Six of these carry a 140 kg tracked mower on the inside of its rubber tracks, so 3,000 are needed a year. The wheel turns about a fixed axle 65 mm above the track's running face, on two sealed bearings of 47 mm outside diameter and 14 mm width that stand 8 mm apart, symmetrical to the track's middle; two rows of guide teeth, 15 mm high with 32 mm between them, steer it, and the beam's walls leave 76 mm in all. When the machine rocks on two wheels over a stone, one wheel takes 690 N, or about 2 kN with the jolt, in mud and grit at walking pace.

Grit wears the tread, and the bearings need a firm seat, so I choose cast iron. Sand casting gives rim, web and hub in one piece from a simple pattern.

The wheel is 130 mm across and 30 mm wide, which leaves 1 mm to the guide teeth on each side. Rim and web are 8 and 7 mm thick. The web lies in the middle, under the load, and both sides have 2 degrees of draft from there.

The hub is 44 mm wide, more than the rim, to hold both bearings and their 8 mm gap in one straight 36 mm seat. A shoulder with a 41 mm opening stops them at one end, and a groove for a 47 mm circlip at the other. The seat is turned to 46.98 mm for a press fit. Tread and seat are turned in one chucking, so that the wheel runs true.

CAD program (CadQuery, mm):

```python
"""Wheel."""

from math import radians, tan
import cadquery as cq

WHEEL_D, WHEEL_W, WHEEL_RIM, WHEEL_WEB, WHEEL_EDGE = 130, 30, 8, 7, 1
WHEEL_HUB_D, WHEEL_HUB_W, WHEEL_MOUTH = 62, 44, 41
BEARING_D = 47
BEARING_W = 14
BEARING_SEAT = BEARING_D - 0.02  # N7
CIRCLIP_D = 49.5
CIRCLIP_GROOVE = 1.85
MIDDLE_SPACER = 8


def turned(*corners):
    """A half section (radius, z) for revolving about z."""
    return cq.Workplane("XZ").polyline(corners).close()


def wheel_side(hub):
    """One side of the wheel as cast, from the end of the hub to the rim, with 2 degrees of draft."""
    inside, web, draft = WHEEL_D / 2 - WHEEL_RIM, WHEEL_WEB / 2, tan(radians(2))
    return [
        (WHEEL_HUB_D / 2 - (hub - web) * draft, hub),
        (WHEEL_HUB_D / 2, web),
        (inside - (WHEEL_W / 2 - web) * draft, web),
        (inside, WHEEL_W / 2),
    ]


def make_wheel():
    """Tread, hub faces and bearing seat are turned."""
    r, rim, hub = WHEEL_D / 2, WHEEL_W / 2, WHEEL_HUB_W / 2
    seat = MIDDLE_SPACER / 2 + BEARING_W
    half = [*wheel_side(hub), (r - WHEEL_EDGE, rim), (r, rim - WHEEL_EDGE)]
    bore = [
        (WHEEL_MOUTH / 2, -hub),
        (WHEEL_MOUTH / 2, -seat),
        (BEARING_SEAT / 2, -seat),
        (BEARING_SEAT / 2, seat),
        (CIRCLIP_D / 2, seat),
        (CIRCLIP_D / 2, seat + CIRCLIP_GROOVE),
        (BEARING_SEAT / 2, seat + CIRCLIP_GROOVE),
        (BEARING_SEAT / 2, hub - 0.5),
        (BEARING_SEAT / 2 + 0.5, hub),
    ]
    return (
        turned(*half, *((x, -z) for x, z in half[::-1]), *bore)
        .revolve(360, (0, 0, 0), (0, 1, 0))
        # where the web meets the hub and the rim
        .edges("%CIRCLE")
        .filter(lambda e: abs(abs(e.Center().z) - WHEEL_WEB / 2) < 1e-4)
        .fillet(4)
    )


result = make_wheel()
```
